Samples are mixed by a plate on rubber mounts that should swing in an orbit about 0.5 mm across. The moving parts weigh about 480 g and a motor turns at 3600 rpm, 1.7 times the mounts' resonance, which enlarges the swing by 1.53; the piece wanted is the off-centre mass on the motor's shaft. Measured up from the motor's face, the 3 mm shaft ends at 11.6 mm and has a flat 0.5 mm deep from 3 mm upward, screw heads reach to 3.5 mm and the plate begins at 13.5 mm, while other parts leave a radius of 18 mm free. It must come off again for a change of motor, and 200 are needed a year.

An orbit 0.5 mm across asks for 480 g × 0.25 mm / 1.53 = 78 g mm of unbalance in a low, narrow space. A half disc puts the most mass on one side, and brass is dense and cuts easily. The same shape in aluminium would give only 24 g mm.

The half disc has a radius of 13 mm and is 7 mm thick, which makes 87 g mm. A tapered hub on the other side takes back 11, so 76 remain: an orbit of about 0.48 mm, to be tested.

The hub reaches 5 mm from the axis to give an M3 set screw 3.5 mm of thread, or seven turns. The screw presses on the shaft's flat and comes undone with a key. It sits opposite the heavy side, so the 11 N of centrifugal force push its tip against the shaft.

With 7 mm of thickness, the weight can sit 1 mm above the screw heads and 2 mm below the plate. It is milled from bar, and the screw hole is tapped in a jig.

CAD program (CadQuery, mm):

```python
"""Unbalance weight. Z = 0 is its underside, 4.5 mm above the motor's face; the shaft's axis is x = y = 0."""

import cadquery as cq

WEIGHT_R = 13
WEIGHT_HUB = 5
WEIGHT_T = 7
SHAFT_D = 3

weight = (
    cq.Workplane("XY")
    .moveTo(-WEIGHT_R, 0)
    .lineTo(-WEIGHT_HUB, -WEIGHT_HUB)
    .lineTo(WEIGHT_HUB, -WEIGHT_HUB)
    .lineTo(WEIGHT_R, 0)
    .threePointArc((0, WEIGHT_R), (-WEIGHT_R, 0))
    .close()
    .extrude(WEIGHT_T)
    .faces(">Z")
    .workplane(origin=(0, 0, 0))
    .hole(SHAFT_D)
)

screw_hole = (
    cq.Workplane("XZ", origin=(0, -WEIGHT_HUB, WEIGHT_T / 2))
    .circle(3 / 2)
    .extrude(-(WEIGHT_HUB - 0.5))
)

result = weight.cut(screw_hole)
```
